Job: carry a gripper piston's thrust to two cranks that reach in from opposite sides. Datum is the axis of the cross pin, forward positive.

The pin is a hardened 5 mm dowel, 18 long, with two rollers side by side, 8 mm across and 4.9 long. Each crank arm is 15 mm wide, forks over one roller and swings ±17.6°. Facing the pin's ends, two flat guides 19.0 mm apart must stop the rod twisting and keep the pin in. Sideways there is 21 mm. With the piston back, the guides begin at 1.8 mm and the gland's face is at -15.7.

Further back the rod runs in a 12.7 mm bronze bush and a rubber seal. It ends at -73.8 mm in the piston's socket, 12.72 × 14 mm, where an M6 screw pulls it home. Thrust is 880 N; a jam adds 280 N sideways at the pin, 47 mm ahead of the bush. 500 a year.

C45 bar is turned, its head milled into a clevis, and the shank ground and hard chromed for bush and seal. The shank is cut at 12.62 mm, which leaves room for the chrome. In a jam it bends at 280 × 47 / 197 = 67 MPa, well within the steel.

The clevis is 18.86 mm thick, so it slides between the guide faces with 0.14 mm of play. They stop it turning and, even with the piston back, overlap the pin's edge by 0.7 mm, so the 18 mm pin cannot leave. It is 16 mm wide, inside the 21 mm.

The slot is 10 mm, two rollers plus 0.2, between cheeks of 4.4 mm. It runs 11.2 mm behind the pin because a tilted arm reaches back 10.4 mm at the clevis's side. The clevis itself ends at -13.7 mm, 2 mm short of the gland.

An 18° ramp at the tail leads the rod through its seals, and an M6 thread there takes the piston screw.

CAD program (CadQuery, mm):

```python
"""Piston rod. The cross pin lies on the x axis, the shank points to -z."""

from math import radians, tan
import cadquery as cq

DRILL_POINT, CHAMFER, EDGE = 140, 0.5, 0.3
KEY_X = 26.5
KEY_T = 8
KEY_TOP = 17.5
KEY_FACE = KEY_TOP - KEY_T
PIVOT_Y = 34
JAW_TRAVEL, SHORT_ARM = 12.7, 20
RATIO = SHORT_ARM / PIVOT_Y
STROKE = JAW_TRAVEL / RATIO
PIN_HOLE = 4.98
ROD_ROLLER_L = 4.9
ROD_D, ROD_RAMP_L, ROD_PLAY = 12.7, 1.5, 0.08  # the chrome takes up 0.04 of the play
GLAND_L = 22.5
CLEVIS_W, CLEVIS_T, CLEVIS_R = 16, 2 * KEY_FACE - 0.14, 1
CLEVIS_AHEAD, CLEVIS_BEHIND, CLEVIS_SLOT_W, CLEVIS_ROOT = 7, 13.7, 2 * ROD_ROLLER_L + 0.2, 11.2
ROD_TAP = dict(d=6, depth=13, drill=5, drilled=16, mouth=6.5)
SOCKET_DEPTH = 14
PISTON_X = -GLAND_L - STROKE
CROSS_PIN_X = KEY_X - STROKE / 2
ROD_BEHIND = CROSS_PIN_X - PISTON_X + SOCKET_DEPTH


def revolved(*outline):
    """A solid of revolution about z, from (radius, z) corners."""
    return cq.Workplane("XZ").polyline(outline).close().revolve(360, (0, 0, 0), (0, 1, 0))


def blind(d, depth, drill, drilled, mouth, point=DRILL_POINT):
    """The room of a tapped or reamed hole that goes down from z = 0."""
    r, core = d / 2, drill / 2
    return revolved((0, 0), (mouth / 2, 0), (r, r - mouth / 2), (r, -depth), (core, -depth),
                    (core, -drilled), (0, -drilled - core * tan(radians(90 - point / 2))))


shank, cheek = (ROD_D - ROD_PLAY) / 2, CLEVIS_SLOT_W / 2

clevis = (
    cq.Workplane("XY", origin=(0, 0, -CLEVIS_BEHIND))
    .rect(CLEVIS_T, CLEVIS_W)
    .extrude(CLEVIS_BEHIND + CLEVIS_AHEAD)
    .edges("|Z").fillet(CLEVIS_R)
    .faces(">Z").edges().chamfer(CHAMFER)
)
slot = (
    cq.Workplane("XZ")
    .polyline([(-cheek, -CLEVIS_ROOT), (cheek, -CLEVIS_ROOT), (cheek, CLEVIS_AHEAD - CHAMFER),
               (cheek + CHAMFER, CLEVIS_AHEAD), (-cheek - CHAMFER, CLEVIS_AHEAD), (-cheek, CLEVIS_AHEAD - CHAMFER)])
    .close()
    .extrude(CLEVIS_W, both=True)
)
rod = clevis.union(
    revolved((0, -CLEVIS_BEHIND), (shank, -CLEVIS_BEHIND), (shank, ROD_RAMP_L - ROD_BEHIND), (shank - CHAMFER, -ROD_BEHIND),
             (0, -ROD_BEHIND))
).cut(slot)
rod = (
    rod.copyWorkplane(cq.Workplane(cq.Plane((-CLEVIS_T / 2, 0, 0), (0, 1, 0), (-1, 0, 0))))
    .pushPoints([(0, 0)])
    .cskHole(PIN_HOLE, PIN_HOLE + 2 * EDGE, 90)
)
rod = rod.cut(blind(**ROD_TAP).rotate((0, 0, 0), (1, 0, 0), 180).translate((0, 0, -ROD_BEHIND)))

result = rod
```
